The drone's battery hatch closes onto soft foam, and the front of its opening needs a firm edge. Datum: centreline at the opening's front edge, y forward.

The opening's half width is 60 mm at y 0, 62.5 at −104 and 70 at −152. Its front corners have a 34 mm radius. The foam offers a ledge 6 mm wide and 3 mm below the hatch's seat. From y −166 rearward, side plates already support the hatch.

A keeper for the hatch bolt stands on this part, 30 mm wide, from y 0.35 to 3.35. An airspeed sensor, 18 × 16 mm, hangs below it, centred at y 1. The foam has a pocket for the wood that carries both, x ±25, reaching to y 10. Below this the foam is hollow for the sensor and the nose's connectors, x ±43 from y −12 to 28, so the ledge is missing there.

Air lifts the hatch with about 9 N, half of it at the keeper. A battery 76 mm wide passes through by hand.

A flat U is enough, because side plates take over behind y −166. I laser-cut it from 3 mm birch plywood, which fills the ledge's depth and gives the keeper and sensor a surface that glue holds.

The strip is 8 mm wide. It covers the 6 mm ledge and projects 2 mm past it, so hands and battery meet wood before foam. Behind the rounded front corners the clear width is over 100 mm, against the battery's 76.

Between x ±43 the front has no ledge under it, and the wood bridges 86 mm. A hand's 20 N on the middle bends the 18 × 3 mm section there with 20 × 86 / 4 / 27 = 16 MPa, and the 8 mm strip beside the tab with 15. Birch plywood bears some 60 MPa along its face grain but far less across it, so the face grain must run from side to side.

In the middle of the front edge a tab 50 mm wide reaches forward to y 10. With the strip behind it, the wood there is 18 mm deep, so the 16 mm sensor lies fully on it. The keeper's 5 N or so spreads into the tab and the foam pocket around it.

The outer edge follows the opening's own curve, so the rim locates itself when it is glued in.

The model, in CadQuery:

```python
"""Front hatch rim, lying on z = 0. y counts from the wing's leading edge: the opening's front edge, y 0 in the brief, is at y 140 here."""

import math
import cadquery as cq

NOSE_PLUGS = (25, 214)
LEDGE = 6
HATCH_FRONT = 140
HATCH_SPLIT = -170
FRONT_HATCH = [(70, HATCH_SPLIT, 5), (70, -12, 90), (62.5, 36, 90), (60, HATCH_FRONT, 34)]
PLY = 3
SIDE_PLATE = (-184, -26, 200)
Z = cq.Vector(0, 0, 1)


def profile(corners, grow=0):
    """A closed outline from corners (x, y, radius) in anticlockwise order, its edges moved outward by grow."""
    points, arcs = [cq.Vector(x, y, 0) for x, y, _ in corners], []
    for k, (point, corner) in enumerate(zip(points, corners)):
        come = (point - points[k - 1]).normalized()
        go = (points[(k + 1) % len(points)] - point).normalized()
        turn = math.atan2(come.cross(go).z, come.dot(go))
        out = (come + go).normalized().cross(Z)
        point = point + out * (grow / math.cos(turn / 2))
        radius = max(corner[2] + grow * math.copysign(1, turn), 0)
        leg, rise = radius * abs(math.tan(turn / 2)), math.copysign(radius / math.cos(turn / 2) - radius, turn)
        arcs.append((point - come * leg, point - out * rise, point + go * leg))
    outline = cq.Workplane("XY").moveTo(arcs[-1][2].x, arcs[-1][2].y)
    for start, middle, end in arcs:
        outline = outline.lineTo(start.x, start.y)
        if (end - start).Length > 1e-6:
            outline = outline.threePointArc((middle.x, middle.y), (end.x, end.y))
    return outline.close()


def both(half):
    """A whole outline from its right half, listed from the rear forward."""
    return [*half, *((-x, *rest) for x, *rest in half[::-1])]


nose = cq.Workplane("XY", origin=(0, HATCH_FRONT - 2, 0)).box(
    2 * NOSE_PLUGS[0], 12, PLY, centered=(True, False, False)
)
opening = profile(both(FRONT_HATCH), -LEDGE - 2).extrude(PLY)
rear = cq.Workplane("XY", origin=(0, HATCH_SPLIT - 1, 0)).box(
    160, SIDE_PLATE[1] - HATCH_SPLIT + 2, PLY, centered=(True, False, False)
)

rim = profile(both(FRONT_HATCH)).extrude(PLY).union(nose).cut(opening).cut(rear)

result = rim
```
